- In a scissor jack, two sheet-steel arms mesh by teeth cut in their 2 mm walls. This piece reinforces those teeth, one on the inside of each wall.
- Datum: the arm's pivot, a 10 mm rivet.
- The wall's teeth: module 5 stubs, 30 degree pressure angle, pitch radius 15 mm, tips at 18 mm, roots at 11.2 mm. Up to three gaps, 60 degrees apart.
- The partner arm has the same teeth and the same reinforcement, at 30 mm centres.
- Free depth inside the wall: 4 mm, then a saddle slides past.
- Load: about 3.7 kN along the teeth, at some heights nearly all of it on one wall, when the loaded jack leans 3 degrees.
- Damp, salty storage.
- Quantity: 1,200,000 a year.

More tooth width is the whole task, and 4 mm of depth is on offer. I take 3 mm. That brings each tooth from 2 to 5 mm wide and leaves 1 mm for the saddle.

The outline repeats the wall's teeth exactly, with three gaps in an 18 mm radius disc, so that wall and plate share the load. The 10.3 mm hole matches the arm's, and the rivet also bears on the plate. The same piece suits both walls, simply turned to match their gaps.

It is flat S355, pierced and blanked in one stroke of a compound die, which suits 1.2 million a year. Tooth corners are rounded to 1.5 mm. Two spot welds fix it, with the plate located on pins through the hole and a tooth gap. S355 welds readily to the arm. Bare, it would rust in damp, salty storage, so arm and plates are electrocoated together after welding. First yield of the widened teeth is estimated at 2.5 to 3.7 kN a wall, so the lean needs a test.

The model, in FreeCAD:

```python
"""Tooth plate."""

from math import acos, cos, degrees, radians, sin, tan

import FreeCAD as App
import Part
from FreeCAD import Vector

RIVET_X = 15  # half the rivet spacing, and the pitch radius of the teeth
HOLE_PLAY = 0.3  # of pins in punched holes
TOOTH_PITCH, PRESSURE_ANGLE, BACKLASH = 60, 30, 0.6
TIP_R, ROOT_R, TOOTH_R = 18, 11.2, 1.5
FIRST_GAP, GAPS = 90, 3  # degrees from the arm's length; the other wall has its gaps between these, and takes over where this one lets go
PLATE_T = 3
RIVET_D = 10

BOTTOM = Vector(0, 0, -PLATE_T / 2)
Z_AXIS = Vector(0, 0, 1)


def polar(r, angle):
    return BOTTOM + Vector(r * cos(radians(angle)), r * sin(radians(angle)), 0)


def tooth_gap():
    """One gap about +x: involute flanks and a round root."""
    base_r = RIVET_X * cos(radians(PRESSURE_ANGLE))
    involute = lambda r: degrees(tan(acos(base_r / r)) - acos(base_r / r))
    half = lambda r: TOOTH_PITCH / 4 + degrees(BACKLASH / 4 / RIVET_X) + involute(r) - involute(RIVET_X)
    flank = [polar(r, half(r)) for r in (base_r, (base_r + TIP_R) / 2, TIP_R)]
    other = [Vector(p.x, -p.y, p.z) for p in flank]
    mouth = Part.makePolygon([
        flank[2],
        polar(2 * TIP_R, half(TIP_R)),
        polar(2 * TIP_R, 0),
        polar(2 * TIP_R, -half(TIP_R)),
        other[2],
    ])
    outline = Part.Wire(
        [Part.Arc(*flank).toShape()]
        + mouth.Edges
        + [
            Part.Arc(other[2], other[1], other[0]).toShape(),
            Part.Arc(other[0], polar(ROOT_R, 0), flank[0]).toShape(),
        ]
    )
    return Part.Face(outline).extrude(Vector(0, 0, PLATE_T))


gap = tooth_gap()
# turned so that the first gap takes away the seam of the rim
plate = Part.makeCylinder(TIP_R, PLATE_T, BOTTOM).rotated(Vector(0, 0, 0), Z_AXIS, FIRST_GAP)
for i in range(GAPS):
    plate = plate.cut(gap.rotated(Vector(0, 0, 0), Z_AXIS, FIRST_GAP + i * TOOTH_PITCH))

tips = [
    e for e in plate.Edges
    if e.BoundBox.ZLength > PLATE_T / 2 and e.CenterOfMass.x < RIVET_X < e.CenterOfMass.Length
]
plate = plate.makeFillet(TOOTH_R, tips)

result = plate.cut(Part.makeCylinder((RIVET_D + HOLE_PLAY) / 2, PLATE_T, BOTTOM))
Part.show(result)
```
